Before starting the lathe, the turner must see at the chuck's face whether the jaws are safely driven. Design the piece that shows it: flush within 0.2 mm over the safe stroke, standing 3.5 mm out at the jaw-change stop.

All depths are from the chuck's face, along one axis parallel to the chuck's:

- Body: a 5 mm hole to 8 mm deep, then an 8 mm hole to 63 mm, open at the back.
- Drive ring, turning slowly both ways behind it: a high track at 63.1 mm and a low one at 66.6 mm, joined by 30° ramps. These depths are midway in its end play of 0.1 mm each way; the springs of the jaw locks press it forward. At each end of the safe stroke the low floor reaches 1.07 mm past the axis.
- Coil spring, 7.2 mm outside and 5.8 mm inside, seated on the step at 8 mm. It pushes toward the ring with about 5 N at 20.6 mm long and 8 N at 17.1 mm.

It must never come out through the face. Coolant, chips and grease reach it. One per chuck, 1,500 a year.

Every surface is round about one axis, so this is a stepped pin turned from 42CrMo4 bar and blackened.

Its length is the depth of the low track with the ring pressed forward in its play, 66.6 − 0.1 = 66.5 mm, which brings the tip flush there; the high track lifts it 3.5 mm. The 4.9 mm stem runs in the 5 mm hole and through the spring. The 7.9 mm foot carries the spring and cannot pass the small hole, so the pin is captive.

The foot is 38 mm long: the low track's 66.6 less the 8 mm step and the 20.6 mm spring. With the pin flush, 34 mm of it is still guided against the side push of the ramps.

The foot's end has a 3.5 mm radius, leaving a flat of only 0.9 mm. At the ends of the safe stroke it has climbed the ramp by just 0.18 mm. A square end would overlap the ramp by 3.95 − 1.07 = 2.88 mm and stand 2.88 × tan 30° ≈ 1.7 mm out, a false warning. The tip has a 0.5 mm chamfer.

A pin 66.6 mm long would miss the 0.2 mm: with the ring 0.1 mm forward in its play, it would stand 0.18 + 0.1 = 0.28 mm out at the ends of the safe stroke. At 66.5 mm, with the ring forward, it stands at most 0.18 mm out over the safe stroke, and 3.5 mm at the stop; with the ring fully back, the tip sinks 0.2 mm at most.

The model, in build123d:

```python
"""Indicator pin.

z = 0 is the foot's end, on the drive ring, and z rises toward the chuck's face.
ROOM_Z and RING_Z alone are measured from that face, negative into the chuck.
"""

from build123d import *

END_PLAY = 0.1
ROOM_Z = -63
RING_Z = ROOM_Z - END_PLAY
BUTTON_PLAY = 0.1
PIN_D = 5
PIN_RISE = 3.5
FOOT_D = 8
FOOT_L = 38
PIN_L = PIN_RISE - RING_Z - END_PLAY  # flush with the ring forward in its play
UP = (Align.CENTER, Align.CENTER, Align.MIN)

with BuildPart() as pin:
    Cylinder((FOOT_D - BUTTON_PLAY) / 2, FOOT_L, align=UP)
    fillet(pin.edges().sort_by(Axis.Z)[0], PIN_RISE)
    with Locations((0, 0, FOOT_L)):
        Cylinder((PIN_D - BUTTON_PLAY) / 2, PIN_L - FOOT_L, align=UP)
    chamfer(pin.edges().sort_by(Axis.Z)[-1], 0.5)

result = pin.part
```
